The sweeping roller of a floor robot has an ABS tube, 12 mm outside and 8 mm inside, covered by three ABS staves that reach 11 mm radius, and this part closes its undriven end and carries it in a ball bearing of 4 × 9 × 4 mm. With the tube's end face as datum, the bearing lies from 2.5 to 6.5 mm outside it, in a cap that starts at 2.3 mm, and its inner ring is 5.6 mm across. Between the staves lie three grooves 120° apart, 4 mm wide, from 6 to 7.3 mm radius. They wind by 80° from the roller's middle to each end, 76 mm away, and their rubber blades stop 2.6 mm short of the end and must not creep out; the roller turns at 1,300 rpm among hair and grit, a jam pushes sideways with 9 N, and 60,000 are needed a year.

Three jobs meet here: centring the tube, holding the staves' ends and carrying the bearing. One ABS moulding does them all, and it bonds well to the ABS tube.

A hollow spigot, 7.92 mm across and 7 mm long, is glued into the tube. A 1.5 mm disc covers the end, and its rim reaches 2.5 mm back over the staves, so they cannot lift. Three keys, 3.2 mm wide, shut the ends of the grooves and stop 0.3 mm before the blades.

The journal is 4.04 mm across for a light press in the bearing, with a tapered tip to start it. Its shoulder is 5.4 mm across, so it touches the inner ring only. At the shoulder a 9 N jam bends the journal with 9 × 2 = 18 N mm, or about 3 MPa. A cored hole, 1.6 mm across, runs from the spigot through the shoulder and on into the journal, to 5.5 mm outside the tube's end. If it ended in the shoulder, the journal would be solid, 4 mm of plastic beside a 1.5 mm disc, and could sink and lose its press in the bearing. The hole leaves a wall of 1.2 mm and the stress still at about 3 MPa. The disc stays 0.8 mm clear of the bearing's cap.

The model, in OpenSCAD:

```openscad
// Idle plug.

$fn = 96;

DRAFT = 0.6;
RAIL_R = 11;
TWIST = -80;
// the core is three staves round a tube
SPINE_R = 6;
SPINE_WALL = 2;
PLUG_RIM = 2.5;
BLADE_FOOT = [7.3, 2];
BLADES = [-90, 30, 150];

// How far a drafted wall moves over that height.
function lean(height) = height * tan(DRAFT);

module block(x0, x1, y0, y1, z0, z1) {
    translate([x0, y0, z0])
        cube([x1 - x0, y1 - y0, z1 - z0]);
}

// A profile of [radius, z], revolved about the upright through the origin.
module turned(profile) {
    rotate_extrude()
        polygon(profile);
}

// A drafted boss or core pin, d across at its tip.
module post(d, root, tip) {
    translate([0, 0, root])
        cylinder(h = tip - root, d1 = d + 2 * lean(tip - root), d2 = d);
}

// A spigot that is bonded into the tube, a rim that holds the staves' ends,
// and three keys that shut the blades' grooves.
module roller_plug(hand) {
    bore = SPINE_R - SPINE_WALL;
    turned([
        [0, 1.5], [12.4, 1.5], [12.9, 0.9], [13, -PLUG_RIM],
        [RAIL_R + 0.4, -PLUG_RIM], [RAIL_R + 0.1, 0],
        [bore - 0.04, 0], [bore - 0.04, -2.8],
        [bore - 0.3, -7], [bore - 1.6, -7], [bore - 1.7, -0.3], [0, -0.3]
    ]);
    for (a = BLADES)
        rotate([0, 0, hand * (a + TWIST / 2)])
            block(SPINE_R + 0.1, BLADE_FOOT[0] - 0.1, -1.6, 1.6, 0.2 - PLUG_RIM, 0.1);
}

difference() {
    union() {
        roller_plug(-1);
        turned([[0, 1], [2.7, 1], [2.7, 2.5], [2.02, 2.5], [2.02, 5.4], [1.8, 6.8], [0, 6.8]]);
    }
    post(1.6, -1, 5.5); // it runs on into the journal, which would sink if it were solid
}
```
